Please design the shaft that joins a steering gearbox to the arm beneath it. All heights are from the lower end of the gearbox's upright hollow shaft.

The hollow shaft has an 18 mm bore, is 91 mm long and has a keyway for a 6 x 6 x 50 key. The arm, 5 mm steel plate with a 20.2 mm hole, has its top face 28.3 mm below the datum and is welded to your shaft. The tie rods pull on it 21 mm below the datum.

Your shaft, already in the bore, comes in sideways with the gearbox, through a 26 mm slot in the gearbox's mounting plate. An M8 x 20 screw, with a 4 mm washer on the hollow shaft's upper end, must draw it up tight. A limiter in the gearbox slips at 45 N m; side pull reaches 930 N, at full lock. One per robot, 30 a year.

Torque, a weld and an 18 mm bore call for a plain turned shaft in S355, which welds well.

The seat is 17.98 mm in diameter and 90 mm long. It ends 1 mm below the top of the hollow shaft, so the washer presses on the gearbox and the screw pulls the shaft up. A 24 mm collar takes that pull at the lower end, and still passes the 26 mm slot. Below the collar a 20 mm foot, 5 mm long, centres the arm for welding.

At 45 N m the seat sees 16 x 45,000 / (π x 17.98³) = 39 MPa in torsion. The side pull adds 930 x 21 / 571 mm³ = 34 MPa in bending. Both are small for S355, even with the keyway.

The keyway is milled 3.5 mm deep and 50 mm long. The M8 hole is 20 mm deep; the screw enters 15 mm.

The model, in FreeCAD:

```python
"""Steering shaft."""

import FreeCAD as App
import Part
from FreeCAD import Vector

UP = Vector(0, 0, 1)
DOWN = Vector(0, 0, -1)
LEAD_IN, FORK_PLAY = 0.5, 0.4  # a fork is this much wider than what goes into it, and its bolt draws it shut
TYRE_R = 165
AXLE_Z = TYRE_R
BARREL_L = 74
BARREL_MOUTH = 3
THRUST_T = 4
CLEVIS_T = 5
CLEVIS_H = BARREL_L + 2 * (THRUST_T - BARREL_MOUTH + CLEVIS_T) + FORK_PLAY
LEVER_T = 5
LEVER_Z = AXLE_Z + CLEVIS_H / 2
BRIDGE_Z = 240
BRIDGE_T = 4
BRIDGE_TOP = BRIDGE_Z + BRIDGE_T
GEARBOX_H = 73
GEARBOX_SPIGOT = (60, 2.5)
HOLLOW_BORE = 18
STEERING_KEY = (6, 6, 50)
CLUTCH_SPRING = (46, 4)
CLUTCH_NUT = (45, 7)
CLUTCH_SPRING_Z = GEARBOX_H + 4
HOLLOW_Z = (BRIDGE_TOP - GEARBOX_SPIGOT[1], BRIDGE_TOP + CLUTCH_SPRING_Z + CLUTCH_SPRING[1] + CLUTCH_NUT[1] + 0.5)
SHAFT_FOOT_D, SHAFT_COLLAR_D, SHAFT_TOP, SHAFT_TAP = 20, 24, HOLLOW_Z[1] - 1, 20


def turn(*corners):
    """Revolves a half section (radius, z) about z."""
    points = [Vector(r, 0, z) for r, z in corners]
    face = Part.Face(Part.makePolygon(points + points[:1]))
    return face.revolve(Vector(0, 0, 0), UP, 360)


def shaft(profile):
    return turn((0, profile[0][1]), *profile, (0, profile[-1][1]))


def steering_shaft_profile():
    """Radius and height above the ground: the foot in the arm, the collar, and the seat in the gearbox's hollow shaft."""
    foot, collar, seat, arm_top = SHAFT_FOOT_D / 2, SHAFT_COLLAR_D / 2, (HOLLOW_BORE - 0.02) / 2, LEVER_Z + LEVER_T
    return [(foot - LEAD_IN, LEVER_Z), (foot, LEVER_Z + LEAD_IN), (foot, arm_top), (collar, arm_top), (collar, HOLLOW_Z[0]), (seat, HOLLOW_Z[0]), (seat, SHAFT_TOP - 1), (seat - 1, SHAFT_TOP)]


def slot(x, z, length, width):
    """An upright slot's face, square to x."""
    r = width / 2
    low, high = z - length / 2 + r, z + length / 2 - r
    a, b = Vector(x, -r, low), Vector(x, r, low)
    c, d = Vector(x, r, high), Vector(x, -r, high)
    return Part.Face(Part.Wire([
        Part.Arc(a, Vector(x, 0, low - r), b).toShape(),
        Part.LineSegment(b, c).toShape(),
        Part.Arc(c, Vector(x, 0, high + r), d).toShape(),
        Part.LineSegment(d, a).toShape(),
    ]))


STEERING_KEY_Z, STEERING_KEY_FLOOR = BRIDGE_TOP + 30, HOLLOW_BORE / 2 - 3.5

spindle = shaft(steering_shaft_profile())
keyway = slot(STEERING_KEY_FLOOR, STEERING_KEY_Z, STEERING_KEY[2], STEERING_KEY[0])
spindle = spindle.cut(keyway.extrude(Vector(STEERING_KEY[1], 0, 0)))
spindle = spindle.cut(Part.makeCylinder(8 / 2, SHAFT_TAP, Vector(0, 0, SHAFT_TOP), DOWN))

result = spindle
Part.show(result)
```
